The upper body of a waitress-shaped delivery robot stands on two upright posts inside its skirt; this is the post, 400 a year. It rises from the top of a horizontal steel rail, which runs across the robot and is a square tube 25.4 mm wide with edges rounded to 3 mm, to the underside of a steel waist plate 616.75 mm above. The two posts stand 30 mm to either side of the robot's centre line. Bundles of leads pass through 18 mm holes in the waist plate, centred 55 mm from that line, and are tied to the posts; the middle must stay open for leads to the head. Each 18 mm hole has a plastic bush, whose 22 mm flange lies against the plate's underside. With a full tray and someone leaning on its front edge, the pair carries 102 N m of fore-and-aft bending. It is dry inside the skirt.

Each post takes half the moment, 51 N m. A square tube of 25.4 x 1.5 mm has a section modulus of about 1,000 mm³, so the stress is 51 N/mm², under a quarter of the yield of S235.

The outside size comes from the neighbours. At 25.4 mm the tube matches the rail it stands on, so their front and back faces are flush. The rail's rounded edges leave a groove under the post's front and back walls, 0.4 mm high at the walls' inside and 3 mm at their outside. These walls carry the bending, so the weld must fill the groove over the full thickness of the wall. Its outer face lies 42.7 mm from the centre line, 3.3 mm short of the lead holes and 1.3 mm short of their bushes' flanges; a 35 mm tube would cover the holes' edge. A fillet weld beside the flange would keep the bush from seating, so at the top the middle 14 mm of the outer face is left unwelded. That strip lies about the neutral axis and gives under 3% of the bending stiffness. Flat sides also give the cable ties a firm seat.

The post is sawn square to 616.75 mm and has no holes or other work. It is welded at both ends and painted with the finished frame. It weighs about 0.67 kg.

The model, in CadQuery:

```python
"""Frame post."""

import cadquery as cq

WAIST_Z = 935
CHASSIS_Z = 70
CHASSIS_T = 6.35
FLOOR_Z = CHASSIS_Z + CHASSIS_T
PILLAR_L = 100
DECK_T = 1.9
MID_DECK_Z = FLOOR_Z + PILLAR_L
TOP_DECK_Z = MID_DECK_Z + DECK_T + PILLAR_L
BOX_W = 25.4
BOX_WALL = 1.5
BOX_R = 3
PLATE_T = 6.35
FOOT_Z = TOP_DECK_Z + DECK_T
POST_Z = FOOT_Z + PLATE_T + BOX_W
POST_L = WAIST_Z - PLATE_T - POST_Z
length = POST_L
wall = BOX_WALL

bore = (
    cq.Workplane("XY")
    .rect(BOX_W - 2 * wall, BOX_W - 2 * wall)
    .extrude(length)
    .edges("|Z")
    .fillet(BOX_R - wall)
)

result = (
    cq.Workplane("XY")
    .rect(BOX_W, BOX_W)
    .extrude(length)
    .edges("|Z")
    .fillet(BOX_R)
    .cut(bore)
)
```
